Two identical supports, front and rear, carry a hot vacuum chamber above a cabinet floor; 1000 a year. Datum: the insulating pads' top face, on the chamber's centre line and the line of the screws.

- M5 screws stand at x ±165, through pads 22 mm square.
- The chamber's flat underside is 74.5 mm up and reaches 150 °C. The supports' top edges are TIG welded to it. Little heat may reach the floor.
- Insulation fills heights 46.5 to 71.5 mm and reaches x ±146.5. It has a slot 12 mm wide, centred 15 mm in front of the screws and ending at x ±81.
- Chamber and load weigh about 24 kg, shared by both supports.
- Between the supports the chamber grows 0.5 mm when hot. A separate gusset stiffens the front one; the rear one must give.
- At assembly the chamber is shifted up to 1 mm forward or back to suit the door.

A support here has to be strong downwards, yet soft lengthwise and a poor conductor. An upright sheet of 2 mm stainless 304 does all three. It stands across the chamber, so the 0.5 mm of growth bends it in its thin direction.

Through the insulation it narrows to a neck 150 mm wide. Its 300 mm² section over 48.5 mm passes 16 × 0.0003 / 0.0485 = 0.1 W per kelvin; at the full width it would pass more than twice that.

The foot is 354 mm wide, so the nuts sit outside the insulation, where a spanner reaches them. Below the neck the upright keeps its full width for 26 mm and acts as a beam. Each screw carries 59 N, 90 mm from the neck's edge. The upright alone then sees 5300 × 6 / (2 × 26²) = 24 MPa.

Slots 7 x 5.5 mm give the M5 screws 1 mm each way for setting the chamber to the door. The part is laser cut with one fold, and passivated with the chamber.

CAD program (FreeCAD, mm):

```python
"""Support. y = 0 is the upright's front face, 16 mm in front of the line of the screws; y runs to the rear."""

from math import sqrt
import FreeCAD as App
import Part
from FreeCAD import Vector

T = 1.5
FOOT_H = 16
FLOOR = FOOT_H + T
CLEAR = {2.5: 2.9, 3: 3.4, 4: 4.5, 5: 5.5}
CZ = 201.5
ROOM = 203
WALL = 5
SHELL = ROOM + 2 * WALL
SUPPORT_T = 2
SUPPORT_W = 354
SUPPORT_NECK = 150
SUPPORT_RIB = 26
SUPPORT_FOOT = 45
PAD_T = 3
PAD_X = 165
PAD_Y = 16
SUPPORT_H = CZ - SHELL / 2 - FLOOR - PAD_T


def slot(x, y, length, width, height):
    """Slot along y, centred on x, y, from z = 0 up."""
    r = width / 2
    s = (length - width) / 2
    a, b = Vector(x + r, y - s, 0), Vector(x + r, y + s, 0)
    c, d = Vector(x - r, y + s, 0), Vector(x - r, y - s, 0)
    wire = Part.Wire([
        Part.LineSegment(a, b).toShape(),
        Part.Arc(b, Vector(x, y + s + r, 0), c).toShape(),
        Part.LineSegment(c, d).toShape(),
        Part.Arc(d, Vector(x, y - s - r, 0), a).toShape(),
    ])
    return Part.Face(wire).extrude(Vector(0, 0, height))


t = SUPPORT_T
bend = 2 * t  # outside radius; the inside radius is t


def point(y, z):
    return Vector(-SUPPORT_W / 2, y, z)


outer_mid = bend - bend / sqrt(2)
inner_mid = bend - t / sqrt(2)
section = Part.Wire([
    Part.LineSegment(point(0, SUPPORT_H), point(0, bend)).toShape(),
    Part.Arc(point(0, bend), point(outer_mid, outer_mid), point(bend, 0)).toShape(),
    Part.LineSegment(point(bend, 0), point(SUPPORT_FOOT, 0)).toShape(),
    Part.LineSegment(point(SUPPORT_FOOT, 0), point(SUPPORT_FOOT, t)).toShape(),
    Part.LineSegment(point(SUPPORT_FOOT, t), point(bend, t)).toShape(),
    Part.Arc(point(bend, t), point(inner_mid, inner_mid), point(t, bend)).toShape(),
    Part.LineSegment(point(t, bend), point(t, SUPPORT_H)).toShape(),
    Part.LineSegment(point(t, SUPPORT_H), point(0, SUPPORT_H)).toShape(),
])
support = Part.Face(section).extrude(Vector(SUPPORT_W, 0, 0))

for x in (-SUPPORT_NECK / 2 - SUPPORT_W, SUPPORT_NECK / 2):
    support = support.cut(
        Part.makeBox(SUPPORT_W, 4 * t, SUPPORT_H - SUPPORT_RIB, Vector(x, -2 * t, SUPPORT_RIB))
    )

# slots for the screws, long in y so that the chamber can be set to the door
for x in (-PAD_X, PAD_X):
    support = support.cut(slot(x, PAD_Y, CLEAR[5] + 1.5, CLEAR[5], t))

result = support.removeSplitter()
Part.show(result)
```
